A submerged pump feeds the bendable spout of a parts washer. It hangs from the tank's rear wall, and we need the piece that carries it, without a hole in that wall. Heights count from the bench, lengths along the wall from midway between the pump's two screw bosses.

- **Pump:** bosses 24 mm apart along the wall, tops at 67 mm, centres 51.7 mm out from the wall. They take 3.5 mm screws with 6.6 mm heads, driven from above.
- **Wall:** 1 mm steel, flat here, leaning in by 0.5 degrees toward the floor.
- **Loads:** pump and spout weigh about 7 N. A hand on the spout adds up to 0.45 N m before the spout bends. Screwing the spout in puts 2.5 N m on the pump about a vertical axis.
- **Room:** the pump's outlet starts 23 mm to one side and its cord gland 31 mm to the other. A shelf support starts at 106 mm.

It sits in water-based cleaner for years. Volume is 20,000 a year.

The pump hangs 51.7 mm out from a wall that must stay whole, so this is a bracket to be spot welded. I stamp it from 2 mm DC01 in a progressive die, as one angle, and powder coat it with the tank.

The level leg is 40 mm wide, which fits between outlet and gland. Weight and hand together give 7 x 51.7 + 450 = 812 N mm at the wall. Over 40 x 2² / 6 = 26.7 mm³ that is 30 N/mm², about a fifth of the lowest yield. The spanner's 2.5 N m acts in the plane of the sheet, where 2 x 40² / 6 = 533 mm³ leaves only 5 N/mm².

The other leg turns up 30 mm, toward the tank's mouth, where a welding electrode reaches it and the pump's room below stays free. It follows the wall's 0.5 degrees. Two 4 mm holes keep play round the screws after coating. The sheet runs 10 mm past their centres, so the screw heads bear fully.

The model, in FreeCAD:

```python
"""Pump holder.

Z = 0 is its underside, on the pump's bosses, 67 mm above the bench.
X runs along the wall from midway between the bosses, Y from their centres toward the wall.
"""

import math

import FreeCAD as App
import Part
from FreeCAD import Vector

T = 1  # sheet of the tank
TANK_W = 288
TANK_H = 220
TAPER = 0.5
STRIP_T = 2
SPOUT_Y = 90
PUMP_Z = 32
HANGER_Z = (-10, -34)
HANGER_TOP = 35
HOLDER_W, HOLDER_H, HOLDER_NOSE, HOLDER_HOLE = 40, 30, 10, 4


def lean(height, angle=TAPER):
    return height * math.tan(math.radians(angle))


def rear_wall_y(z):
    return TANK_W / 2 - T - lean(TANK_H - z)


def folded(line, width, thickness, end_r):
    start, bend, end = [Vector(0, y, z) for y, z in line]
    n1 = Vector(1, 0, 0).cross(bend - start).normalize()
    n2 = Vector(1, 0, 0).cross(end - bend).normalize()
    miter = (n1 + n2) * (thickness / 2 / (1 + n1.dot(n2)))
    n1 = n1 * (thickness / 2)
    n2 = n2 * (thickness / 2)

    points = [start - n1, bend - miter, end - n2, end + n2, bend + miter, start + n1]
    profile = Part.Face(Part.makePolygon(points + points[:1]))
    profile.translate(Vector(-width / 2, 0, 0))
    strip = profile.extrude(Vector(width, 0, 0))

    # inside and outside of the bend
    for corner, radius in ((bend + miter, thickness), (bend - miter, 2 * thickness)):
        edges = [e for e in strip.Edges if (e.CenterOfMass - corner).Length < 0.01]
        strip = strip.makeFillet(radius, edges)

    # corners at both ends of the strip
    corners = [p + Vector(x, 0, 0) for p in (start, end) for x in (-width / 2, width / 2)]
    edges = [e for e in strip.Edges
             if abs(e.Length - thickness) < 0.01
             and any((e.CenterOfMass - c).Length < 0.01 for c in corners)]
    return strip.makeFillet(end_r, edges)


MID = STRIP_T / 2
HOLDER_Z = PUMP_Z + HANGER_TOP
HOLDER_LINE = [(-HOLDER_NOSE, MID), *[(rear_wall_y(HOLDER_Z + z) - SPOUT_Y - MID, z) for z in (MID, HOLDER_H)]]
HOLDER_HOLES = [((z - sum(HANGER_Z) / 2), 0) for z in HANGER_Z]

holder = folded(HOLDER_LINE, HOLDER_W, STRIP_T, 5)
for x, y in HOLDER_HOLES:
    holder = holder.cut(Part.makeCylinder(HOLDER_HOLE / 2, 3 * STRIP_T, Vector(x, y, -STRIP_T)))

result = holder
Part.show(result)
```
